Student pilots land hard, and this part is the sprung pair of legs under their 6 kg drone. It must take 1.4 m/s of sink, which is 5.9 J, and spring back from 300 N upwards on each wheel. The datum is the middle of its seat, a flat wooden plate of 114 x 44 mm overhead. Four M4 screws hold it there, at 30 mm to each side and 11 mm fore and aft. The axles lie 132 mm below the seat. Each has an M6 stud 14 mm long that points inwards, and a shoulder that seats 132.5 mm from the centre; the wheel's middle is 155 mm out. Grass and tarmac, outdoors. Make 100 a year.

A single bent strip makes both legs, so with both wheels down the bending moment runs straight through the middle, and the screws carry little of it. The strip is 5 mm thick and 26 mm wide.

The highest stress is where the flat middle ends, 44 mm out: 300 × 111 / (26 × 5² / 6) = 308 MPa. Soft sheet such as 5052, which yields near 200 MPa, would stay bent, so the bow is 7075-T6. As the legs spread, the lever grows; I estimate 430 MPa, with about 7.5 J taken up, and a drop test must confirm both.

This hard temper cracks in tight bends: at 5 mm, handbooks ask for an inside radius of at least six times the thickness, 30 mm, and the 25 mm drawn is only five times. So the strip must be bent annealed and hardened to T6 afterwards; a trial bend must confirm it. The legs slope at 56 degrees and end upright, so the axles' shoulders seat flat. The middle widens to 40 mm over 72 mm, which makes up for the 4.5 mm screw holes. The feet are rounded about the 6.4 mm axle holes.

The model, in CadQuery:

```python
"""Leg bow. Both legs, bent from one strip. The origin is the middle of the seat, on top of the saddle; x runs to the side and z up."""

import math
import cadquery as cq


def tan(angle):
    return math.tan(math.radians(angle))


PLY, THICK_PLY = 3, 6
LEAD_IN = 0.5
CLEAR = {2: 2.2, 3: 3.4, 4: 4.5, 6: 6.4}
AXLE_Z = -141
GEAR_BOLT_AT = (30, 11)
SADDLE = (72, 40)
LEG_TOP = -PLY - THICK_PLY
LEG_T, LEG_W, LEG_R, LEG_SLOPE, LEG_X = 5, 26, 25, 56, 130
LEG_KNEE = 59
STUD_D = 6
LEG_DROP = (LEG_X - LEG_KNEE) * tan(LEG_SLOPE)
LEG_AXLE = AXLE_Z - LEG_TOP


def saddle():
    """The bow's middle is widened for its four screws"""
    flat = LEG_KNEE - (LEG_R + LEG_T / 2) * tan(LEG_SLOPE / 2) - LEAD_IN
    half = [(flat, -LEG_W / 2), (flat, LEG_W / 2), (SADDLE[0] / 2, SADDLE[1] / 2), (-SADDLE[0] / 2, SADDLE[1] / 2)]
    return cq.Workplane("XY").polyline(half + [(-x, -y) for x, y in half]).close().extrude(-LEG_T)


def bends(line):
    """Selects the edges across the strip at the knee and the ankle of a line"""
    (x1, z1), (x2, z2) = line[1:3]
    return cq.selectors.NearestToPointSelector((x1, 0, z1)) + cq.selectors.NearestToPointSelector((x2, 0, z2))


knee, ankle, half = tan(LEG_SLOPE / 2) * LEG_T / 2, tan(45 - LEG_SLOPE / 2) * LEG_T / 2, LEG_T / 2
outer = [(0, 0), (LEG_KNEE + knee, 0), (LEG_X + half, -half - LEG_DROP + ankle), (LEG_X + half, LEG_AXLE)]
inner = [(0, -LEG_T), (LEG_KNEE - knee, -LEG_T), (LEG_X - half, -half - LEG_DROP - ankle), (LEG_X - half, LEG_AXLE)]

leg = (
    cq.Workplane("XZ")
    .polyline(outer + inner[::-1])
    .close()
    .extrude(LEG_W / 2, both=True)
    .edges(bends(outer))
    .fillet(LEG_R + LEG_T)
    .edges(bends(inner))
    .fillet(LEG_R)
)
axle = cq.Workplane("YZ", origin=(LEG_X - half, 0, LEG_AXLE))
leg = leg.union(axle.circle(LEG_W / 2).extrude(LEG_T)).cut(axle.circle(CLEAR[STUD_D] / 2).extrude(LEG_T))

bow = (
    leg.mirror("YZ", union=True)
    .union(saddle())
    .copyWorkplane(cq.Workplane("XY"))
    .rarray(2 * GEAR_BOLT_AT[0], 2 * GEAR_BOLT_AT[1], 2, 2)
    .hole(CLEAR[4], LEG_T)
)

result = bow
```
